Two upright cheeks of a robot arm's turret, 5 mm thick with inner faces 20 mm either side of the middle, need tying at their rear edges, 21 mm behind the shoulder axis, by a piece that also stops both links and carries their two homing switches. Below that axis, 2.2 mm thread-forming screws enter each cheek at 34 and 44 mm; the switches, with shared M2 screws 6.5 mm apart, sit back to back 26.6 mm down and 27 mm behind, tilted 30°; and on the far side of the middle one link's lug (2.2 to 5 mm off) lands 17.5 mm down, 21 to 25 mm behind, with about 60 N, the other's 9 mm pin spacer (1.8 to 8 mm off) 15.2 mm down, 37.5 mm behind, with 41 N; a rod's 20 mm eye turns on the same pin, next to the spacer. A 6 mm hose sliding down at 50 mm behind, 41 mm down and 14 mm to the near side, and twelve leads in the middle, must be led rearward over the base; we build 100 a year.

All the jobs lie behind one flat plane, the cheeks' rear edges. I print the piece in PETG on that face, and everything else grows up from the bed.

A 4 mm plate, 50 mm wide, takes the four screws. A central fin 15 mm thick holds a switch on each side. Its screw holes are slots with 1.2 mm of travel, so that the pair can be set to trip before the stops.

One horn, 4.5 mm wide, serves both links: the lug lands on its root and the spacer on its tip. It is 18 mm deep where it leaves the cheeks' plane, and both links can press at once: 41 N acting 16.5 mm out and 60 N up to 4 mm out give 917 / 243 mm³ = 3.8 MPa. The plate works harder. Between fin and cheeks it is a strip 11 mm high and 4 mm thick on each side, which twists: 715 N mm about its middle, half to a side, gives 357 / 46 mm³ = 7.8 MPa in shear, against some 25 MPa for PETG.

The hose runs through an 8 mm eye, which leaves it free to slide. The eye leans 45° to send the hose rearward. The leads are tied under a post, 22 mm out from the cheeks.

The part in CadQuery (millimetres):

```python
"""Brace. Ties the cheeks' rear edges; its fin carries the shoulder and elbow switches and their stop.
Z points rearward from those edges, X to the near side, and Y up from the bench: the shoulder axis is at Y = 134, Z = -21"""

import math
import cadquery as cq

SHOULDER_Z = 134
CRANK = 39                                  # the lever, from the shoulder axis to its pin
LEVER_RANGE = (70, 196)                     # the lever's angle above the forward horizontal; it meets its stop at the second
M2_HOLE = 2.3
TAPPING_HOLE = 2.4
TIE_W, TIE_T = 3, 1.6                       # slot for a cable tie
LEAD = 0.4                                  # lead-in of seats and bores
BEARINGS = {    # bore, inner ring, outside, width, flange diameter, flange thickness
    "F686": (6, 8.2, 13, 5, 15, 1.1),
    "F624": (4, 6.9, 13, 5, 15, 1),
    "F626": (6, 9.5, 19, 6, 22, 1.5),
}
BEARING_W = BEARINGS["F686"][3]
EYE_DEPTH = BEARING_W - BEARINGS["F624"][5]
MOTOR_W = 42
SWITCH_HOLES = 6.5
SWITCH_SLIDE = 1.2                          # toward the links: the pair is set to trip before they meet their stops
CHEEK_IN, CHEEK_T = 20, 5
CHEEK_OUT, CHEEK_HALF = CHEEK_IN + CHEEK_T, MOTOR_W / 2
BRACE_EYE = (-50, 14, 93)
GUIDE_D = 8
GUIDE_WALL = 1.6
GUIDE_H = 4
BRACE_T, BRACE_HOLES, FIN_HALF, BRACE_TIE_Z = 4, (90, 100), 7.5, 90
EYE_TILT, EYE_WEB, TIE_OUT = 45, 7, 22      # the brace's eye and tie post lead hose and leads rearward, over the base's pulley and posts
ARM_SWITCH, ARM_SWITCH_TILT = (-27, 107.4), 30      # tilted clear of the drive rod's eye
HORN_SIDES, HORN_OUT = (-7, -2.5), 18.5     # the stop for upper arm and lever
PIN_SPACER_D = 9
ROD_T = 2 * EYE_DEPTH
ROD_W = 7.5
LEVER_HUB = 16
LEVER_FLANK = ((6.6, LEVER_HUB), (CRANK + 3, 6.5))
UP = (True, True, False)


def polar(r, angle):
    return r * math.cos(math.radians(angle)), r * math.sin(math.radians(angle))


def turned(points, angle):
    c, s = polar(1, angle)
    return [(x * c - y * s, x * s + y * c) for x, y in points]


def both_sides(points):
    """A closed outline from its half above the X axis."""
    return [*points, *[(x, -y) for x, y in reversed(points) if y]]


def prism(points, z0, z1, plane="XY"):
    return cq.Workplane(plane).workplane(offset=z0).polyline(points).close().extrude(z1 - z0)


def switch_slots(plane, half):
    """For a switch's two screws, which lie along X; it slides toward +Y."""
    return (
        cq.Workplane(plane)
        .center(0, SWITCH_SLIDE / 2)
        .rarray(SWITCH_HOLES, 1, 2, 1)
        .slot2D(SWITCH_SLIDE + M2_HOLE, M2_HOLE, 90)
        .extrude(half, both=True)
    )


def hose_eye(root, half):
    """An eye about Z at the origin, on a web that reaches to x = root and is 2 x half wide there."""
    r = GUIDE_D / 2 + GUIDE_WALL
    body = prism(both_sides([(root, half), (r / 2, r), (-r / 2, r), (-r, r / 2)]), -GUIDE_H / 2, GUIDE_H / 2)
    hole = cq.Workplane("XY").circle(GUIDE_D / 2).extrude(GUIDE_H, both=True)
    return body.cut(hole).edges("%CIRCLE").chamfer(LEAD)


low, high = BRACE_HOLES[0] - 4, BRACE_HOLES[1] + 3.5
z, out = ARM_SWITCH[1], -ARM_SWITCH[0] - CHEEK_HALF
brace = prism([(y, x) for x, y in both_sides([(low, CHEEK_OUT - 2), (low + 2, CHEEK_OUT), (high - 1, CHEEK_OUT), (high, CHEEK_OUT - 1),
                                              (high, CHEEK_IN - 1), (low + 11, CHEEK_IN - 5)])], 0, BRACE_T)
brace = brace.union(prism([(low, 0), (z + 8, 0), (z + 0.5, out + 7), (z - 4.5, out + 7), (z - 9, BRACE_T), (low, BRACE_T)],
                          -FIN_HALF, FIN_HALF, "YZ"))

# The upper arm's lug lands on the horn's root and the lever's spacer on its tip, each just before its switch lever bottoms
(x0, z0), (x1, z1) = turned(LEVER_FLANK, LEVER_RANGE[1])
lug = [(SHOULDER_Z + z0 + (z1 - z0) * (-CHEEK_HALF - rear - x0) / (x1 - x0), rear) for rear in (0, 7)]
tip = SHOULDER_Z + polar(CRANK, LEVER_RANGE[1])[1] - PIN_SPACER_D / 2
brace = brace.union(prism([(z - 9, 0), *lug, (tip, 11), (tip, HORN_OUT), (z + 4, HORN_OUT), (z - 4.5, out + 7)], *HORN_SIDES, "YZ"))

eye = (cq.Location(cq.Plane((BRACE_EYE[1], BRACE_EYE[2], -BRACE_EYE[0] - CHEEK_HALF), (0, 0, -1), (0, 1, 0)))
       * cq.Location((0, 0, 0), (0, 1, 0), EYE_TILT))
brace = brace.union(cq.Workplane(obj=hose_eye(EYE_WEB, ROD_W / 2).val().moved(eye)))
web = [(eye * cq.Location((EYE_WEB, 0, way * GUIDE_H / 2))).toTuple()[0] for way in (1, -1)]
brace = brace.union(prism([(low, 0), (BRACE_EYE[2], 0), *[(p[1], p[2]) for p in web]],
                          BRACE_EYE[1] - ROD_W / 2, BRACE_EYE[1] + ROD_W / 2, "YZ"))

switch = cq.Plane((0, z, out), (0, *polar(1, ARM_SWITCH_TILT - 90)), (1, 0, 0))
brace = brace.cut(switch_slots(switch, FIN_HALF))

# the leads are tied under this post
post = cq.Workplane("XY", origin=(0, BRACE_TIE_Z, 0)).box(ROD_W, ROD_T, TIE_OUT + TIE_W / 2 + 2, centered=UP)
tie = cq.Workplane("XY", origin=(0, BRACE_TIE_Z, TIE_OUT)).box(ROD_W, TIE_T, TIE_W)
brace = brace.union(post).cut(tie)

holes = (
    cq.Workplane("XY")
    .pushPoints([(way * (CHEEK_IN + CHEEK_T / 2), y) for way in (-1, 1) for y in BRACE_HOLES])
    .circle(TAPPING_HOLE / 2)
    .extrude(BRACE_T)
)
result = brace.cut(holes)
```
